This is the aftmost bulkhead of the welded frame in a flooding, deep-towed body, and two are built a year. Measured from the hull's axis, it fits inside a hoop of 363 mm inner radius, which carries the hull skin. Four 40 mm square aluminium tubes with 4 mm walls end on its front face, centred 336 mm out and 40 mm down, and 132 mm out and 306 mm down; they must flood. Its aft face carries 41 kg of trim weights, 280 mm wide, 120 mm deep and reaching from 200 to 310 mm down, on two M10 screws 60 mm out and 280 mm down. M8 screws hold two anodes (255 mm out, 85 mm down), a pinger (42 mm out, 50 and 170 mm up) and foam (338 mm radius, 10° and 55° above horizontal each side). Water and a lead must pass through. A crane snatch reaches 2.5 g.

At 2.5 g the trim weights pull 41 × 9.81 × 2.5 = 1.0 kN, with their centre 60 mm behind the plate: a moment of only 60 N m. A flat plate is enough, so I laser-cut 12 mm 5052-H32, which welds well and resists seawater, then drill and tap it.

Its radius is 362.85 mm, which leaves 0.15 mm to the hoop for welding. Three windows let water and the lead through. What remains follows the fixings: a 52 mm rim for the foam screws, a 110 mm upright web for the pinger, a 60 mm cross beam, and solid plate low down for the trim. The weights' screws sit 25 mm below the lower window.

The tubes butt on the plate, and a 24 mm hole behind each floods it. The trim weights cover just over half of each lower hole; about 200 mm² stays open at its lower outer side, which still floods and drains the tube. A 22 mm radius notch at the bottom lets the bilge run past.

CAD program (build123d, mm):

```python
"""Tail frame."""

import math
from build123d import *

HULL_R, SKIN = 385, 9.5  # 3/8 inch sheet
SKIN_GAP = 2.5
FRAME_R, FRAME_T, FRAME_RIM, FRAME_WEB, FRAME_CORNER, FIT = HULL_R - SKIN - SKIN_GAP, 12, 52, 110, 30, 0.15
FRAME_WINDOW, FRAME_WINDOW_Z = (400, 195), -157.5
HOOP_T = 10
RAIL_FLOOD_D = 24
LIMBER_R = 22
SIDE_RAIL, KEEL_RAIL = (336, -40), (132, -306)
ANODE_AT = (255, -85)
END_FOAM_BOLT_R = 338
END_FOAM_ANGLES = (10, 55)
PINGER_CLAMP_Z = (50, 170)
PINGER_BOLT_Y = 42
TRIM_Z = -280
TRIM_BOLT_Y = 60


def sin(degrees):
    return math.sin(math.radians(degrees))


def cos(degrees):
    return math.cos(math.radians(degrees))


def both(*angles):
    """These angles on the starboard and on the port side."""
    return [side for angle in angles for side in (angle, 180 - angle)]


RAILS = [(side * y, z) for y, z in (SIDE_RAIL, KEEL_RAIL) for side in (-1, 1)]
END_FOAM_BOLTS = [(END_FOAM_BOLT_R * cos(a), END_FOAM_BOLT_R * sin(a)) for a in both(*END_FOAM_ANGLES)]
ANODE_HOLES = [(side * ANODE_AT[0], ANODE_AT[1]) for side in (-1, 1)]
PINGER_HOLES = [(side * PINGER_BOLT_Y, z) for z in PINGER_CLAMP_Z for side in (-1, 1)]
TRIM_HOLES = [(side * TRIM_BOLT_Y, TRIM_Z) for side in (-1, 1)]


def bulkhead(radius):
    """A ring frame's plate: a rim, an upright web and a cross beam round three windows."""
    with BuildSketch() as upper:
        Circle(radius - FRAME_RIM)
        with Locations((FRAME_WEB / 2, 0)):
            Rectangle(radius, radius, align=Align.MIN, mode=Mode.INTERSECT)
        fillet(upper.vertices(), FRAME_CORNER)
        mirror(about=Plane.YZ)
    with BuildSketch() as plate:
        Circle(radius)
        add(upper.sketch, mode=Mode.SUBTRACT)
        with Locations((0, FRAME_WINDOW_Z)):
            RectangleRounded(*FRAME_WINDOW, FRAME_CORNER, mode=Mode.SUBTRACT)
    return plate.sketch


TAIL_FRAME_TAPPED = [(10, TRIM_HOLES), (8, ANODE_HOLES + PINGER_HOLES + END_FOAM_BOLTS)]
radius = FRAME_R - HOOP_T - FIT
tapped = TAIL_FRAME_TAPPED

with BuildPart() as frame:
    with BuildSketch(Plane.YZ):
        add(bulkhead(radius))
        with Locations(*RAILS):
            Circle(RAIL_FLOOD_D / 2, mode=Mode.SUBTRACT)
        with Locations((0, -radius)):
            Circle(LIMBER_R, mode=Mode.SUBTRACT)
        for d, holes in tapped:
            with Locations(*holes):
                Circle(d / 2, mode=Mode.SUBTRACT)
    extrude(amount=FRAME_T / 2, both=True)

result = frame.part
```
